This housing joins a robot's lower arm to its forearm and is carried at the end of the lower arm, so mass counts. Origin on the elbow axis; x ahead, y along that axis, z up.

- Arm side, y = −62: reducer flange 118 mm across, nine M10 threads at radius 42, in threes 28° apart about 60°, 180° and 300°. Peak torque 1,030 Nm.
- Other side, y = −25: motor adapter, 150 across with a 108 pilot.
- Front, x = 183: a 30 mm thick bearing plate carries the forearm, which rolls about y = 0, z = 150.
- Inside: a 148 mm gear on the roll axis, and a layshaft at (79.1, 128.8) in y and z with a 106 mm wheel and a 32 × 10 bearing.
- Rear, x = 108: roll motor at (66.0, 185.3), pilot 70, four M5 screws on a 90 circle.
- Elbow stop: a 20 mm steel pin, pressed 28 deep into the arm side, y = −66, at x = 108, z = 53.
- Equipment on M5 and M6 screws: valves on top, z = 259; junction box, z = 112; cable bracket, y = −66; plug cover, y = 152.

Cables pass along the roll axis through a 50 mm way. The gears run in grease. 1,500 a year.

Two gear axes at right angles, a closed grease room and low mass call for a cored casting: A356 in temper T6, sand-cast and machined from six sides.

The elbow reducer bolts to a wall 33 mm thick, bored out to 20 under the screws. The nine M10 screws go in from the motor's side on hardened washers and carry 1,030 / 0.042 / 9 = 2.7 kN each at peak. A 118 H7 seat centres the flange, and the motor adapter has its own 108 seat on the same axis.

The gear room follows the two wheels, about 5 mm outside the large gear and 3 outside the layshaft's wheel. Its floor holds the rear layshaft bearing and the seal of the cable way.

The bearing plate lies in a rebate with 0.8 mm round it, so the front is flush. Two 6 mm pins locate it, because it holds the layshaft's other bearing, and ten M6 screws hold it. The roll motor sits on its own machined pad, behind a lip seal.

CAD program (CadQuery, mm):

```python
"""Elbow casing."""

from math import acos, atan2, cos, degrees, hypot, radians, sin, tan
import cadquery as cq


def polar(radius, angle, about=(0, 0)):
    return about[0] + radius * cos(radians(angle)), about[1] + radius * sin(radians(angle))


def bolt_circle(d, count, first=0, about=(0, 0)):
    return [polar(d / 2, first + 360 * k / count, about) for k in range(count)]


def grid(us, vs):
    return [(u, v) for u in us for v in vs]


J4_LINE = (0, 150)
CENTRE = [(0, 0)]
DRAFT = 1.5
STOCK = 3
LEAD_IN = 0.5
ZERO_PIN = 8
DRILL_POINT = 140
PITCH = {3: 0.5, 4: 0.7, 5: 0.8, 6: 1, 8: 1.25, 10: 1.5, 12: 1.75, 16: 2}
CLEAR = {3: 3.4, 4: 4.5, 5: 5.5, 6: 6.6, 8: 9, 10: 11, 12: 13.5, 16: 18}
COUNTERBORE = {3: 6.5, 4: 8, 5: 10, 6: 11, 8: 15, 10: 18, 12: 20, 16: 30}
HARD_WASHERS = {10: (10.5, 18, 1.6), 12: (13, 20, 2)}  # ISO 7092
SEAL_LEAD_IN = 0.8  # of a lip seal's seat
GROOVE_DEPTH = 1.55
GROOVE_WIDTH = 2.8


class ROLL_MOTOR:
    pilot = 70
    pilot_high = 3
    pcd = 90
    screw = 5


class J3_RV:
    od = 159
    carrier = 118
    out_screw = 10
    out_holes = [polar(42, a + b) for a in (60, 180, 300) for b in (-28, 0, 28)]


B6201 = (12, 32, 10)
J3_SEAL = (32, 45, 7)
INPUT_SEAL = (25, 35, 7)
BORE_SEAL = (55, 63, 5)


class O_RINGS:
    carrier = 50  # bores; each ring lies between the grease and the bolt holes


WAY = 50  # bore of J4 and J6


class J3_INPUT:
    hub = J3_SEAL[0]


class J4_INPUT:
    module = 0.8
    teeth = 14
    hub = INPUT_SEAL[0]


class J4_GEARS:
    module = 1.25
    wheel = 131
    pinion = 14
    ring = 117
    lay_angle = -15
    motor_angle = 103
    relief = 24


class LINER:
    collar = 7


class J3_STOP:  # the elbow's long pin meets the arm's two short ones
    hole = 19.98
    buffer = 30
    high = 32
    long = 60


J3_ZERO = (49, -74)
J4_LAY = polar(J4_GEARS.module * (J4_GEARS.pinion + J4_GEARS.ring) / 2, J4_GEARS.lay_angle, J4_LINE)
J4_MOTOR_AT = polar(J4_INPUT.module * (J4_INPUT.teeth + J4_GEARS.wheel) / 2, J4_GEARS.motor_angle, J4_LAY)


class ELBOW:
    parting = -38
    arm_side = -66
    carrier_face = -62
    motor_side = -25
    bolt_seat = -42
    adapter = 150
    adapter_pcd = 134
    adapter_pilot = 108
    cheek = [(-90, -88, 86), (50, -88, 60), (162, -34, 10), (200, 16, 10), (200, 56, 6), (150, 56, 4), (150, 100, 4), (-90, 100, 42)]
    web = [(48, 85, 4), (165, 85, 4), (165, 252, 4), (140, 252, 6)]
    web_y = (-60, -32)
    lug = [(-102, -60, 4), (-55, -60, 4), (-70, 6, 4), (-86, 6, 4), (-102, -36, 8)]
    lug_y = (-52, -28)
    plate = [(-38, 86, 30), (*J4_LAY, 70), (62, 192, 57), (-38, 221, 32), (38, 153, 130)]
    gap = 0.8
    rim = 5
    back = 119
    bevel = 138
    joint = 183
    front = 213
    floor = 140
    room = [(*J4_LINE, 79), (*J4_LAY, 56), (*J4_MOTOR_AT, 22)]
    motor_face = 108
    motor_pad = (104, 232, 110)
    top = 259
    dowels = [(25, 240), (40, 65)]
    bolts = [polar(86, a, J4_LINE) for a in (98, 135, 168, 200, 235, 270)] + [polar(63, a, J4_LAY) for a in (-75, -20, 35)] + [(70, 232)]
    stop = (108, 53)
    vent = (120, 20)
    bracket_screws = grid([188], (27, 46))
    box_pads = (-44, -12)
    box_face = 112
    box_y = -46
    valve_screws = grid((148, 168), [-4])
    side = 152
    cover_screws = grid((148, 170), [128])


class J3_DRAIN:
    at = (-12, -54)
    face = -78
    deep = 66


class J4_HUB:
    pipe = (128, 182)


class ELBOW_BRACKET:
    x = (178, 248)
    crease = 58


class CONNECTOR_COVER:
    foot_screw = (87, -41.5)


PLANES = {"X": "YZ", "Y": "XZ", "Z": "XY"}


def level(axis, height):
    """The sketch plane square to an axis; its coordinates are (y, z), (x, z) or (x, y)."""
    return cq.Workplane(PLANES[axis]).workplane(offset=-height if axis == "Y" else height)


def belt(axis, height, circles, more=0):
    """A belt laid anticlockwise round circles (u, v, r), grown all round; a negative r is a hollow, 0 a sharp corner."""
    circles = [(u, v, r + more) for u, v, r in circles]
    pairs = list(zip(circles, circles[1:] + circles[:1]))
    normals = [degrees(atan2(b[1] - a[1], b[0] - a[0]) - acos((a[2] - b[2]) / hypot(b[0] - a[0], b[1] - a[1]))) for a, b in pairs]
    wire = level(axis, height).moveTo(*polar(circles[0][2], normals[-1], circles[0]))
    for k, (a, b) in enumerate(pairs):
        sweep = (normals[k] - normals[k - 1]) % 360 - (360 if a[2] < 0 else 0)
        if a[2]:
            wire = wire.threePointArc(polar(a[2], normals[k - 1] + sweep / 2, a), polar(a[2], normals[k], a))
        wire = wire.lineTo(*polar(b[2], normals[k], b))
    return wire.close()


def outline(corners):
    """The belt circles of a polygon of corners (u, v) or (u, v, radius)."""
    if sum(a[0] * b[1] - a[1] * b[0] for a, b in zip(corners, corners[1:] + corners[:1])) < 0:
        corners = corners[::-1]
    circles = []
    for k, corner in enumerate(corners):
        here, radius = cq.Vector(*corner[:2]), corner[2] if len(corner) > 2 else 0
        back, on = ((cq.Vector(*corners[(k + step) % len(corners)][:2]) - here).normalized() for step in (-1, 1))
        turn = on.cross(back)
        centre = here + (back + on) * (radius / turn.Length) if radius else here
        circles.append((centre.x, centre.y, radius if turn.z > 0 else -radius))
    return circles


def oblong(u0, u1, v0, v1, radius=0):
    return outline([(u0, v0, radius), (u1, v0, radius), (u1, v1, radius), (u0, v1, radius)])


def centred(wide, high, radius=0, at=(0, 0)):
    return oblong(at[0] - wide / 2, at[0] + wide / 2, at[1] - high / 2, at[1] + high / 2, radius)


def prism(axis, start, end, circles, draft=0, edge=0):
    """A belt extruded from one level to another, with draft and a radius on its far edge."""
    near = belt(axis, start, circles)
    if draft:
        far = belt(axis, end, circles, -abs(end - start) * tan(radians(draft)))
        body = cq.Workplane(obj=cq.Solid.makeLoft([near.val(), far.val()], True))
    else:
        body = near.extrude(start - end if axis == "Y" else end - start)
    if edge:
        body = body.faces((">" if end > start else "<") + axis).edges().fillet(edge)
    return body


def parted(parting, near, far, circles, edge=0, draft=DRAFT):
    """A cast body that is drafted both ways along y from the parting."""
    return prism("Y", parting, near, circles, draft, edge).union(prism("Y", parting, far, circles, draft, edge))


def faced(axis, height):
    """Everything beyond a level is milled off."""
    return prism(axis, height, height + 50, centred(1000, 1000))


def sink(axis, top, bottom, points, profile):
    """A round feature at each point; its profile is (diameter, depth)."""
    cutter = cq.Workplane("XZ").polyline([(d / 2, z) for d, z in profile]).close().revolve(360, (0, 0, 0), (0, 1, 0))
    if (bottom > top) == (axis == "Y"):  # against the normal of the level
        cutter = cutter.rotate((0, 0, 0), (1, 0, 0), 180)
    return level(axis, top).pushPoints(points).eachpoint(lambda at: cutter.val().moved(at), True)


def tip(d):
    return d / 2 / tan(radians(DRILL_POINT / 2))


def bored(axis, top, bottom, d, points=CENTRE):
    deep = abs(top - bottom)
    return sink(axis, top, bottom, points, [(0, 0), (d, 0), (d, deep), (0, deep)])


def seat(axis, top, bottom, d, points=CENTRE, lead=LEAD_IN):
    """An H7 bore with its lead-in."""
    deep = abs(top - bottom)
    return sink(axis, top, bottom, points, [(0, 0), (d + 2 * lead, 0), (d, lead), (d, deep), (0, deep)])


def recess(axis, top, bottom, inner, outer, points=CENTRE):
    """A ring-shaped cut: a groove, or the room round a spigot."""
    deep = abs(top - bottom)
    return sink(axis, top, bottom, points, [(inner, 0), (outer, 0), (outer, deep), (inner, deep)])


def o_ring_groove(way, height, bore, at=(0, 0)):
    return recess(way[1], height, height - GROOVE_DEPTH * int(way[0] + "1"), bore - 0.4, bore - 0.4 + 2 * GROOVE_WIDTH, [at])


def drilled(axis, top, bottom, d, points=CENTRE):
    deep = abs(top - bottom) + LEAD_IN
    return sink(axis, top, bottom, points, [(0, 0), (d, 0), (d, deep), (0, deep + tip(d))])


def tapped(axis, top, bottom, screw, points=CENTRE, deep=None):
    length, core = abs(top - bottom), round(screw - PITCH[screw] + 0.001, 1)
    deep = deep or length + 2 * PITCH[screw]
    return sink(axis, top, bottom, points, [(0, 0), (screw, 0), (screw, length), (core, length), (core, deep), (0, deep + tip(core))])


def reamed(axis, top, bottom, d, points=CENTRE):
    length, core = abs(top - bottom), d - 0.2
    deep = length + 1
    return sink(axis, top, bottom, points, [(0, 0), (d, 0), (d, length), (core, length), (core, deep), (0, deep + tip(core))])


def gable(x, way, parting):
    """What lies beyond an end face that is drafted both ways along y."""
    reach = 300
    fall = way * reach * tan(radians(1.1))
    return prism("Z", -reach, reach, outline([(x, parting), (x - fall, parting + reach), (x + way * 50, parting + reach), (x + way * 50, parting - reach), (x - fall, parting - reach)]))


def drum_outline(more=0):
    """The J4 bearing plate's outline, grown all round."""
    return [(y, z, r + more) for y, z, r in ELBOW.plate]


def elbow_body():
    e = ELBOW
    body = (
        prism("X", e.bevel, e.front + 8, drum_outline(e.rim))
        .union(prism("X", e.bevel, e.back - 1, drum_outline(e.rim), 32))
        .cut(gable(e.back, -1, e.parting))
        .cut(gable(e.front + 5.5, 1, e.parting))
        .union(parted(e.parting, e.arm_side - 2, e.motor_side + 2, outline(e.cheek), 3))
        .union(parted(e.parting, *e.web_y, outline(e.web), 3))
        .union(parted(e.parting, *e.lug_y, outline(e.lug), 2))
        .union(parted(e.parting, e.parting - 5, e.motor_pad[2], oblong(e.motor_face - 5, e.bevel + 6, *e.motor_pad[:2], 7), 3, 1.1))
        .union(parted(e.parting, -44, 24, oblong(e.bevel + 2, e.joint - 4, e.top - 16, e.top + STOCK, 4), 1.5, 1.1))
    )
    for x in e.box_pads:
        body = body.union(parted(e.parting, e.box_y - 14, e.box_y + 16, centred(22, 30, 4, (x, e.box_face - 13)), 2))
    return body


def elbow_core():
    """The gear room, and the rebate that takes the bearing plate."""
    e = ELBOW
    room = prism("X", e.joint + 10, e.floor + 1, [(y, z, r + 0.5) for y, z, r in e.room], 1, 5)
    return room.union(prism("X", e.front + 10, e.joint + STOCK, drum_outline(-1.5), 1, 2))


def motor_holes(motor, at=(0, 0)):
    return bolt_circle(motor.pcd, 4, 45, at)


ADAPTER_SCREWS = bolt_circle(ELBOW.adapter_pcd, 4)
BOX_SCREWS = grid(ELBOW.box_pads, [ELBOW.box_y])

e = ELBOW
bolts, liner_stop = J3_RV.out_holes, J4_HUB.pipe[0] - LINER.collar - 1
piece = (
    elbow_body()
    .cut(elbow_core())
    # J3 carrier face
    .cut(bored("Y", e.arm_side - 2, e.arm_side, J3_RV.od + 8))
    .cut(seat("Y", e.arm_side, e.carrier_face, J3_RV.carrier))
    .cut(o_ring_groove("-Y", e.carrier_face, O_RINGS.carrier))
    .cut(prism("Y", e.arm_side - 2, e.arm_side, oblong(ELBOW_BRACKET.x[0] - 2, 210, -30, ELBOW_BRACKET.crease + 4, 6)))
    .cut(tapped("Y", e.arm_side, e.arm_side + 12, 6, e.bracket_screws))
    .cut(prism("Y", e.arm_side - 2, e.arm_side, [(*at, J3_STOP.buffer / 2 + 2) for at in (e.stop, e.vent)]))
    .cut(seat("Y", e.arm_side, e.arm_side + J3_STOP.long - J3_STOP.high, J3_STOP.hole, [e.stop]))
    .cut(reamed("Y", e.arm_side - 2, e.motor_side + 3, ZERO_PIN, [J3_ZERO]))
    .cut(tapped("Y", e.arm_side, e.arm_side + 10, 6, [e.vent]))
    # J3 motor side
    .cut(bored("Y", e.motor_side + 2, e.motor_side, e.adapter + 4))
    .cut(seat("Y", e.motor_side, e.motor_side - 4, e.adapter_pilot))
    .cut(bored("Y", e.motor_side - 4, e.carrier_face - 1, J3_INPUT.hub + 4))
    .cut(bored("Y", e.motor_side - 4, e.bolt_seat, HARD_WASHERS[J3_RV.out_screw][1] + 1, bolts))
    .cut(drilled("Y", e.bolt_seat, e.carrier_face, CLEAR[J3_RV.out_screw], bolts))
    .cut(tapped("Y", e.motor_side, e.motor_side - 13, 6, ADAPTER_SCREWS))
    .cut(prism("Y", e.motor_side + 2, e.motor_side, centred(34, 36, 6, CONNECTOR_COVER.foot_screw)))
    .cut(tapped("Y", e.motor_side, e.motor_side - 8, 5, [CONNECTOR_COVER.foot_screw]))
    .cut(faced("Y", e.side))
    .cut(tapped("Y", e.side, e.side - 7.5, 5, e.cover_screws))
    # grease outlet on the motor's side of the J3 reducer
    .cut(bored("Z", J3_DRAIN.face - 10, J3_DRAIN.face, COUNTERBORE[10], [J3_DRAIN.at]))
    .cut(tapped("Z", J3_DRAIN.face, J3_DRAIN.face + 13, 10, [J3_DRAIN.at], J3_DRAIN.deep))
    # J4 gear room
    .cut(faced("X", e.front))
    .cut(prism("X", e.front, e.joint, drum_outline(e.gap)))  # the bearing plate lies flush in the drum
    .cut(seat("X", e.floor + 1, e.floor + 1 - B6201[2], B6201[1], [J4_LAY]))
    .cut(bored("X", e.floor + 1 - B6201[2], e.floor - B6201[2], J4_GEARS.relief, [J4_LAY]))
    .cut(seat("X", e.floor + 1, e.floor - BORE_SEAL[2], BORE_SEAL[1], [J4_LINE], SEAL_LEAD_IN))
    .cut(bored("X", e.floor - BORE_SEAL[2], liner_stop, BORE_SEAL[0] + 2, [J4_LINE]))
    .cut(bored("X", liner_stop, e.motor_face - 6, WAY, [J4_LINE]))  # its step keeps the J4 liner in the pipe
    .cut(tapped("X", e.joint, e.joint - 17, 6, e.bolts))
    .cut(reamed("X", e.joint, e.joint - 9, 6, e.dowels))
    # J4 motor
    .cut(prism("X", e.motor_face - 6, e.motor_face, oblong(20, e.motor_pad[2] + 15, 141, e.motor_pad[1] + 15, 10)))
    .cut(seat("X", e.motor_face, e.motor_face + ROLL_MOTOR.pilot_high + 1, ROLL_MOTOR.pilot, [J4_MOTOR_AT]))
    .cut(seat("X", e.motor_face + ROLL_MOTOR.pilot_high + 1, e.motor_face + 6 + INPUT_SEAL[2], INPUT_SEAL[1], [J4_MOTOR_AT]))
    .cut(bored("X", e.motor_face + 6 + INPUT_SEAL[2], e.floor + 2, J4_INPUT.hub + 3, [J4_MOTOR_AT]))
    .cut(tapped("X", e.motor_face, e.motor_face + 14, ROLL_MOTOR.screw, motor_holes(ROLL_MOTOR, J4_MOTOR_AT)))
    # equipment pads
    .cut(faced("Z", e.top))
    .cut(tapped("Z", e.top, e.top - 11, 6, e.valve_screws))
    .cut(prism("Z", e.box_face + 3, e.box_face, centred(90, 50, 10, (sum(e.box_pads) / 2, e.box_y))))
    .cut(tapped("Z", e.box_face, e.box_face - 13, 6, BOX_SCREWS))
)

result = piece
```
